The front of a benchtop instrument's sheet-metal case, and the face that the user sees.

- Datum: middle of the case front's lower edge.
- The case end is flat, 180 wide and 203 high; the shell's rim meets it all round.
- Four M3 screws come from inside the case, through a 2 mm wall, at 68 either side of the middle, 55 and 183 high.
- It may stand out 110 at most. A tray's rim runs 4.5 below the datum, so nothing may hang lower than the case.
- It should look rounded, to suit the instrument under it.
- Behind it: 24 V electronics, so the plastic must be flame-retardant.
- Load: hands that push or lift at the front.
- Made 400 times a year for many years.

A front that curves in two directions and repeats for years is worth a mould. Flame-retardant ABS at a 3 mm wall gives stiffness and a finished surface.

The front follows an arc of 221 in side view and a bow of 1400 across, and stands out 94. Below a crease 38 up, the chin steps back. The whole shell draws off forward: the sides lean 1 degree, the top falls 8 and the bottom rises 2.5, so no slides are needed and nothing hangs under the case. The inside corners between the walls are rounded so that the plastic flows and stress doesn't gather there. The outer edges, where hands push and lift, need a radius of at least 1; left sharp, they would press into the fingers and spoil the rounded look. Those round the front have 1, the lip of the crease across it 4, and those where the sides meet the top and the bottom 3. Along the sides the step under the crease is 1 deep from rim to front, so that the rounding passes it without a kink. One place is still sharp as drawn, and must change before the mould is made: the roots of the screw bosses need a radius of 0.75.

The four screw bosses stand on the inside of the front and take heat-set M3 inserts. They end 80 short of the rim at the bottom and 30 at the top, and bought hexagon posts bridge the rest. Bosses moulded up to the rim would need long, thin core pins and, with their draft, thicker roots that mark the front with sinks.

The model, in build123d:

```python
"""Haze shell."""

import functools
import math
from build123d import *

SHELL_T, SHELL_DRAFT, SHELL_BOW_R, SHELL_TUCK, SHELL_EDGE = 3, 1, 1400, 4, 3
SHELL_LIP, SHELL_ROUND = 4, 1  # outside: radius of the crease across the front, radius round the front, where hands push and lift
SHELL_STEP = (6, 3)  # under the crease the chin is set back so far, over this height
SHELL_COVE, SHELL_BLEND, SHELL_INNER_LEDGE = SHELL_T / 2, 2, 1  # inside: radius round the front, radius of the corners that run into it, least step
BOSS_D = 7.6
INSERT_D = 4
SHELL_POSTS = (80, 30)
HAZE_W = 180
HAZE_H = 203
HAZE_SHELL = dict(half=HAZE_W / 2, high=HAZE_H, crease=38, centre=(127, 44), radius=221, chin=(-71, 3), fall=8, rise=2.5, ledge=(1, 1))  # an even ledge keeps the edge round the front free of kinks
HAZE_BOSSES = [(y, z, post) for y in (-68, 68) for z, post in zip((55, 183), SHELL_POSTS)]
X = Vector(1, 0, 0)
Z = Vector(0, 0, 1)
ON_BASE = (Align.CENTER, Align.CENTER, Align.MIN)
CUT = Mode.SUBTRACT


def tan(degrees):
    return math.tan(math.radians(degrees))


def facing(point, way):
    return Plane(origin=point, z_dir=way).location


def outline(points, mode=Mode.ADD):
    turn = sum(a[0] * b[1] - a[1] * b[0] for a, b in zip(points, points[1:] + points[:1]))
    return Polygon(*(points if turn > 0 else points[::-1]), align=None, mode=mode)


def round_ridges(form, radius):
    """Rounds the sharp ridges of a shell's skin or inside, all but the rim's: they are the corners between its walls."""
    ridges = []
    for edge in form.edges().filter_by(lambda e: e.bounding_box().max.X < -1):
        middle = edge.position_at(0.5)
        a, b = (face.normal_at(middle) for face in form.faces() if edge in face.edges())
        if a.get_angle(b) > 5:
            ridges.append(edge)
    fillet(ridges, radius)


def shell_form(inset, half, high, crease, centre, radius, chin, fall, rise, ledge):
    """The skin of a front shell, or its inside. The rim lies on x = 0 and the front bulges toward -x."""
    reach = radius - centre[0] + 5
    nose = (centre[0] - math.sqrt(radius ** 2 - (crease - centre[1]) ** 2), crease)
    step = (nose[0] + SHELL_STEP[0], crease - SHELL_STEP[1])
    under = Vector(*chin) + (Vector(*chin) - Vector(*step))
    with BuildSketch() as side:
        with Locations(centre):
            Circle(radius)
        outline([(-reach - 20, crease), nose, step, (under.X, under.Y), (20, under.Y), (20, 2 * high), (-reach - 20, 2 * high)], mode=Mode.INTERSECT)
        if inset:
            offset(amount=-inset, kind=Kind.INTERSECTION)
        fillet(side.vertices().sort_by_distance(nose)[:2], SHELL_BLEND if inset else SHELL_LIP)  # the crease's lip and root
    ends = []
    for depth, set_in in zip((-1, reach), (max(v, SHELL_INNER_LEDGE) for v in ledge)) if inset else zip((0, reach), ledge):
        wide, top, low = half - inset - depth * tan(SHELL_DRAFT), high - inset - depth * tan(fall), inset + depth * tan(rise)
        tucked = wide - SHELL_TUCK * (crease - low) / crease
        with BuildSketch(Plane.YZ.offset(-depth)) as end:
            right = [(tucked, low), (wide - set_in, step[1]), (wide, crease), (wide, top)]
            outline([(-tucked, low), *right, *[(-y, z) for y, z in right[:0:-1]]])
            fillet(end.vertices(), SHELL_BLEND if inset else SHELL_EDGE)
        ends.append(end.sketch)
    with BuildPart() as form:
        bow = Axis((SHELL_BOW_R - reach, 0, 0), Z)
        revolve((Plane.XZ * side.sketch).rotate(bow, -10), bow, 20)
        loft(ends, ruled=True, mode=Mode.INTERSECT)
        round_ridges(form, SHELL_COVE if inset else SHELL_ROUND)
    return form.part


@functools.cache
def haze_shell_form(inset):
    return shell_form(inset, **HAZE_SHELL)


def shell_bosses(bosses, within):
    """Bosses for heat-set inserts, which stand on the inside of the front."""
    with BuildPart() as posts:
        with Locations(*[facing((-post, y, z), -X) for y, z, post in bosses]):
            Cone(BOSS_D / 2, BOSS_D / 2 + 0.4, 40, align=ON_BASE)
            Cone(INSERT_D / 2 + 0.02, INSERT_D / 2 - 0.38, 40, align=ON_BASE, mode=CUT)
        add(within, mode=Mode.INTERSECT)
    return posts.part


skin, room = haze_shell_form(0), haze_shell_form(SHELL_T)
bosses = shell_bosses(HAZE_BOSSES, skin)
with BuildPart() as shell:
    add(skin)
    add(room, mode=CUT)
    add(bosses)

result = shell.part
```
